At the centre of a compass's well, one small fitting has to hold down a 0.6 mm dial and carry the needle's steel pivot upright. Heights are from the case's underside, below which nothing may project: the aluminium floor's top is at 3 mm, the dial's at 3.6, and a pendulum plate turns above from 4.2 mm up, on a bush 2.03 mm across whose lower end comes down to 3.2 mm. The dial's hole is 4.4 mm across, and so is the floor's down to 2.3 mm; below that it is tapped M4. The pivot has a ground foot 0.815 mm across that reaches from 3.2 down to 1.2 mm, with a shoulder above it; it is pushed in with up to 270 N, and it must be possible to drive it out again from below. The fitting must be non-magnetic, and 2,000 are needed a year.

The post is turned from brass C360 and screws into the floor with an M4 thread. Its plating is electroless nickel with over 10% phosphorus, as ordinary nickel plate is magnetic and would draw the needle. A 5.5 mm flange clamps the dial. The flange is 0.4 mm thick, which leaves 0.2 mm under the pendulum.

A socket 2.3 mm across and 0.8 mm deep lets the bush run down to 3.2 mm, and its floor is the seat for the pivot's shoulder. Below it a 0.8 mm bore grips the foot with 0.015 mm of interference. The bore runs right through, so a worn pivot can be driven out.

The thread starts 1.1 mm under the flange, below the socket. The socket's wall is then a plain 0.85 mm and isn't weakened by thread. Even if the thread carried nothing, pressing in the pivot would shear the flange's root at 270 / (π x 4 x 0.4) = 54 MPa.

A 1 mm slot in the foot tightens the post from below. The foot ends 0.1 mm inside the case.

CAD program (FreeCAD, mm):

```python
"""Post. Tightened to 0.3 N m by the slot in its foot, from below; its thread stops under the socket that takes the pendulum's bush. The origin is on the flange's underside, 3.6 mm above the case's underside"""

import FreeCAD as App
import Part
from FreeCAD import Vector

PITCH = {1.6: 0.35, 2: 0.4, 4: 0.7}
SLOT_W, SLOT_DEPTH = 1, 1  # screwdriver slots
FLOOR = 3
DIAL_T = 0.6
DIAL_Z = FLOOR + DIAL_T
POST_THREAD, FLANGE_D, FLANGE_T, SOCKET_D, SOCKET_DEPTH = 4, 5.5, 0.4, 2.3, 0.8
POST_THREAD_L = DIAL_Z - 0.1
FOOT_D = 0.8

flange = Part.makeCylinder(FLANGE_D / 2, FLANGE_T)
thread = Part.makeCylinder(POST_THREAD / 2, POST_THREAD_L, Vector(0, 0, -POST_THREAD_L))
end_edges = [e for e in thread.Edges if e.CenterOfMass.z < -POST_THREAD_L + 0.01]
thread = thread.makeChamfer(0.6 * PITCH[POST_THREAD], end_edges)
post = flange.fuse(thread)

socket = Part.makeCylinder(SOCKET_D / 2, SOCKET_DEPTH, Vector(0, 0, FLANGE_T - SOCKET_DEPTH))
hole = Part.makeCylinder(FOOT_D / 2, POST_THREAD_L + FLANGE_T, Vector(0, 0, -POST_THREAD_L))

slot = Part.makeBox(
    FLANGE_D, SLOT_W, 2 * SLOT_DEPTH, Vector(-FLANGE_D / 2, -SLOT_W / 2, -POST_THREAD_L - SLOT_DEPTH)
)

result = post.cut(socket).cut(hole).cut(slot).removeSplitter()
Part.show(result)
```
